Gas line from an oven's thermostat valve to its nozzle holder. Coordinates in mm: x from the oven's middle (left is minus), y back from the cabinet's face, z up from its floor.

- Start: bottom of the valve's socket at (-159, 57, 488).
- End: bottom of the nozzle holder's socket at (0, 401.5, 62).
- Both sockets open to the rear, are 8 mm deep and take an 8 mm tube with an olive and an M12 × 1 nut.
- The tube enters the cavity through a bush at x = 0, z = 62, in a sheet at y = 432.
- Behind the cavity it must stay between the wool, at y = 452.8, and the casing, at y = 466. A 30 mm hole through the wool, centred at x = -6 and z = 62, lets it turn in to the bush. A flat tab at y = 453, near x = -159 and z = 422, can carry a clip.
- Propane, 0.028 L/s at 2.74 kPa; lose no more than 30 Pa.
- Vibration, and heat: the cavity, with the tube's end and its joint inside, reaches up to 250 °C.
- 12,000 a year.

Both sockets face the rear, so the tube can run straight back from the valve, down behind the wool, across to the middle and forward through the bush. That takes three right-angle bends and about 1 m of tube, and it can be fitted from behind in one piece.

It is 3003 aluminium, 8 mm with a 1 mm wall: soft enough to bend and for the olives to grip, and it does not rust. In the 6 mm bore the gas moves at about 1 m/s and loses about 7 Pa.

The joint in the cavity is not yet proved. Aluminium creeps at 250 °C, so the olive there can lose its grip and let gas out. Before the tube is made, that joint must be heated to 250 °C and cooled many times, then tested for leaks. If it leaks, the tube must be steel, 8 mm with a 1 mm wall, with cutting rings in place of the olives.

The bends have a 24 mm radius, three diameters, so the thin wall does not kink. The last one leaves about 31 mm straight, enough for socket and nut. The rear run is centred at y = 457. It lies on the tab for its clip and clears the casing by 5 mm.

CAD program (FreeCAD, mm):

```python
"""Main tube."""

import FreeCAD as App
import Part
from FreeCAD import Vector

T_LINER = 0.8
T_BRACKET = 1.5
KNOB_X = 159
CAV_Y1 = 432
BACK_Y = CAV_Y1 + T_LINER
WOOL_REAR = 20
JET_Z = 62
HOLDER_Y = 392
HOLDER_HEX = 6
VALVE_Y1 = 55
PORT_Z = 488
PORT_L = 10
SOCKET = 8
MAIN_X = -KNOB_X
MAIN_D = 8
SADDLE_Y = BACK_Y + WOOL_REAR + 0.2
MAIN_Y = SADDLE_Y + MAIN_D / 2
MAIN_R = 3 * MAIN_D
TUBE_WALL = 1
TUBE_START = VALVE_Y1 + PORT_L - SOCKET
MAIN_PATH = [(MAIN_X, TUBE_START, PORT_Z), (MAIN_X, MAIN_Y, PORT_Z), (MAIN_X, MAIN_Y, JET_Z), (0, MAIN_Y, JET_Z),
             (0, HOLDER_Y + T_BRACKET + HOLDER_HEX + PORT_L - SOCKET, JET_Z)]
path = [Vector(*p) for p in MAIN_PATH]
d = MAIN_D
r = MAIN_R
wall = TUBE_WALL

# straight runs joined by right-angle bends of radius r
edges = []
start = path[0]
for before, corner, after in zip(path, path[1:], path[2:]):
    along = (corner - before).normalize()
    away = (after - corner).normalize()
    bend_start = corner - along * r
    bend_end = corner + away * r
    center = bend_start + away * r
    bend_mid = center + (corner - center).normalize() * r
    edges.append(Part.LineSegment(start, bend_start).toShape())
    edges.append(Part.Arc(bend_start, bend_mid, bend_end).toShape())
    start = bend_end
edges.append(Part.LineSegment(start, path[-1]).toShape())
line = Part.Wire(edges)

outer = Part.Wire(Part.Circle(path[0], Vector(0, 1, 0), d / 2).toShape())
inner = Part.Wire(Part.Circle(path[0], Vector(0, 1, 0), d / 2 - wall).toShape())
result = line.makePipeShell([outer], True, False).cut(line.makePipeShell([inner], True, False))
Part.show(result)
```
